Two screens sit in one leaning console, and this part closes its rear. Datum: the lower screen's face, x from the middle, y up the slope, depth to the rear. At y 693 the upper face leans back 18 degrees more.

- It lies on a steel carrier whose back is 21 deep, within a frame 396 wide and 24 deep. The frame's upper end is 242 above the kink at the face, and leans out 18 degrees from there, besides 2 degrees of draft.
- Screw bosses: x ±187.5, at y 50, 300 and 575, and 40 and 200 above the kink.
- Two 2 mm steel ribs at x ±96 stand 16 off the carrier and run on below this part.
- A steel bar covers the carrier up to y 30 between x ±110, tapers to y 4 at its ends, and stays outside.
- Brackets, 194 over their outsides, leave rearward from y 602 to 756 with the cables.
- Level 10 mm pegs leave at x ±182, y 613.
- Keep within 60 of the face, and within 42 at two places: a duct 200 wide round the brackets starts 42.5 deep, and the robot's hands, over the pegs, 43 deep.
- Visible, indoors, 150 a year.

Everything behind the carrier needs cover, but the edge should look thin. So the part is a flat flange with a bulge inside it. It is vacuum formed from 3 mm ABS in a hollow tool, routed on each of its two flanges and painted.

The flange lies on the carrier and ends flush with the frame, 24 mm deep. It is inset 3 mm from the frame's outline and carries ten 3.4 mm screw holes. The bulge reaches 42 mm, which leaves 2 mm inside over the ribs. Its 45 degree sides release from the tool.

The lower edge stops at y 33, just above the steel bar. Two slots, 6 mm wide and open at that edge, let the ribs run out. The brackets and cables pass an opening 198 mm wide, from y 588 to 765. The pegs get 15 mm holes, since they cross the leaning sheet at an angle.

The model, in build123d:

```python
"""Console back. z points toward the visitor, so depth is minus z."""

import math
from build123d import *

SIDES = (1, -1)  # left, right
CLEAR = {3: 3.4, 4: 4.5, 5: 5.5, 6: 6.6}  # clearance holes, ISO 273 medium
WALL = 3  # formed ABS shells


def grid(xs, ys):
    return [(x, y) for x in xs for y in ys]


def tan(degrees):
    return math.tan(math.radians(degrees))


SHEET_T = 2
ARM = [(162, 54, 1141, 4, 4, 10, 2), (165, 54, 1137, 4, 20, 26, 2.4), (173, 54, 1121, 4, 33, 38, 3), (180, 50, 1088, 6, 33, 44, 3.6), (184, 30, 1012, 14, 28, 42, 3.6),
       (186, 5, 960, 36, 27, 39, 3.6), (187, -42, 928, 64, 26, 35, 3.3), (185, -100, 909, 78, 23, 32, 3), (183, -138, 905, 86, 19, 28, 2.7),
       (182, -152, 905, 88, 12, 19, 2.3), (182, -156, 905, 88, 4, 7, 2)]
PEG_D = 10
PEGS = grid((ARM[-1][0], -ARM[-1][0]), (ARM[-1][2],))
LEAN_LOW, LEAN_HIGH, CREASE = 12, 30, 693
KINK = LEAN_HIGH - LEAN_LOW
CONSOLE_AT = Pos(0, -328, 310) * Rot(90 - LEAN_LOW, 0, 0)
LOW = Plane.XY
HIGH = Plane(Pos(0, CREASE, 0) * Rot(-KINK, 0, 0))
MITRE = Plane(origin=(0, CREASE, 0), x_dir=(1, 0, 0), z_dir=(0, 1, -tan(KINK / 2)))
FRAME_W = 396
FRAME_FOOT = -25
FRAME_HEAD = 242
FRAME_DEPTH = 24
FRAME_CORNER = 14
DISPLAY_T = 19
BLOCK_X = 187.5
BLOCK_Y = ((50, 300, 575), (40, 200))
CARRIER_BACK = DISPLAY_T + SHEET_T
COVER_DEPTH, COVER_INSET, COVER_FLANGE, COVER_TOE = 42, 3, 17, 55  # the back cover ends above the bar
COVER_SLOT_W, COVER_SLOT_END = 6, 70  # the ribs leave it through two slots
CHEEK_X = 97
CHEEK_Z = (890, 1036)
CHEST_OPENING = (198, 156, 4)


def drill(places, d, depth=None, face=Plane.XY):
    """Holes square to the face, through all or `depth` below it."""
    with BuildSketch(face) as holes:
        with Locations(*places):
            Circle(d / 2)
    extrude(holes.sketch, amount=-(depth or 1000), both=depth is None, mode=Mode.SUBTRACT)


def console_body(levels, corner=FRAME_CORNER, square_at=None, toe=0):
    """A body that follows the console's two faces. levels: (depth, inset from the frame's outline) at its front and its back.
    The head end leans out by the kink, so that it leaves the tool, unless it is cut square at a given depth. toe: how much shorter it is at the foot."""
    halves = []
    for face, keep in ((LOW, Keep.BOTTOM), (HIGH, Keep.TOP)):
        with BuildPart() as half:
            for depth, inset in levels:
                foot, head = (FRAME_FOOT + toe + inset, CREASE + 60) if face is LOW else (-60, FRAME_HEAD - inset + (square_at or depth) * tan(KINK))
                with BuildSketch(face.offset(-depth)):
                    with Locations((0, (foot + head) / 2)):
                        RectangleRounded(FRAME_W - 2 * inset, head - foot, corner - inset)
            loft(ruled=True)
            split(bisect_by=MITRE, keep=keep)
        halves.append(half.part)
    return halves[0] + halves[1]


def edges_at(body, depth):
    """The edges that lie at that depth behind the console's faces."""
    behind = lambda point: min(-face.to_local_coords(point).Z for face in (LOW, HIGH))
    return [edge for edge in body.edges() if all(abs(behind(edge.position_at(t)) - depth) < 0.3 for t in (0, 0.5, 1))]


def rounded_at(body, depth, crease_r, edge_r):
    """Rounds the crease of a console body at that depth, and then the edges round it."""
    with BuildPart() as part:
        add(body)
        across = lambda edge: abs(edge.center().X) < 1 and abs(edge.center().Y - CREASE) < 20
        if crease_r:
            fillet([e for e in edges_at(part.part, depth) if across(e)], crease_r)
        fillet([e for e in edges_at(part.part, depth) if not across(e)], edge_r)
    return part.part


def cover_body(wall=0):
    """The console's back as a solid: a wide plate, and a bulge with sides at 45 degrees."""
    start = COVER_INSET + COVER_FLANGE + wall * tan(22.5)
    bulge = console_body([(FRAME_DEPTH - wall - 1, start - 1), (COVER_DEPTH - wall, start + COVER_DEPTH - FRAME_DEPTH)], 56, FRAME_DEPTH, COVER_TOE)
    with BuildPart() as body:
        add([rounded_at(bulge, COVER_DEPTH - wall, 0, 8 - wall), console_body([(-wall, -70 - wall), (FRAME_DEPTH - wall, -70 - wall)], square_at=FRAME_DEPTH)])
        root = [edge for edge in edges_at(body.part, FRAME_DEPTH - wall) if max(abs(v.X) for v in edge.vertices()) < FRAME_W / 2 and -20 < edge.center().Y < CREASE + FRAME_HEAD]
        fillet(root, 4 + wall)
    return body.part


def on_console(face, depth, z):
    """How far up that face, at that depth behind it, the height z above the floor lies."""
    plane = Plane(CONSOLE_AT * face.offset(-depth).location)
    return (z - plane.origin.Z) / plane.y_dir.Z


SIDE_BLOCKS = [(face, x, y) for face, ys in zip((LOW, HIGH), BLOCK_Y) for x, y in grid((BLOCK_X, -BLOCK_X), ys)]
COVER_OPENING = (CHEST_OPENING[0], on_console(LOW, COVER_DEPTH, CHEEK_Z[0] - 14), CREASE + 72, 4)  # width, from, to, corner
RIB_XS = [side * (CHEEK_X - SHEET_T / 2) for side in SIDES]
COVER_PEGS, COVER_PEG_D = [(x, on_console(LOW, FRAME_DEPTH, z)) for x, z in PEGS], PEG_D + 5

outline = console_body([(depth, COVER_INSET) for depth in (CARRIER_BACK - 1, COVER_DEPTH + 1)], square_at=CARRIER_BACK, toe=COVER_TOE)
outside, room = cover_body(), cover_body(WALL)
with BuildPart() as cover:
    add(outside)
    add(outline, mode=Mode.INTERSECT)
    add(room, mode=Mode.SUBTRACT)
    width, start, end, corner = COVER_OPENING
    with BuildSketch():
        with Locations((0, (start + end) / 2)):
            RectangleRounded(width, end - start, corner)
        with Locations(*grid(RIB_XS, (COVER_SLOT_END / 2,))):
            SlotCenterToCenter(COVER_SLOT_END, COVER_SLOT_W, rotation=90)
    extrude(amount=-120, mode=Mode.SUBTRACT)
    drill(COVER_PEGS, COVER_PEG_D)
    for face, x, y in SIDE_BLOCKS:
        drill([(x, y)], CLEAR[3], COVER_DEPTH, face)

result = cover.part
```
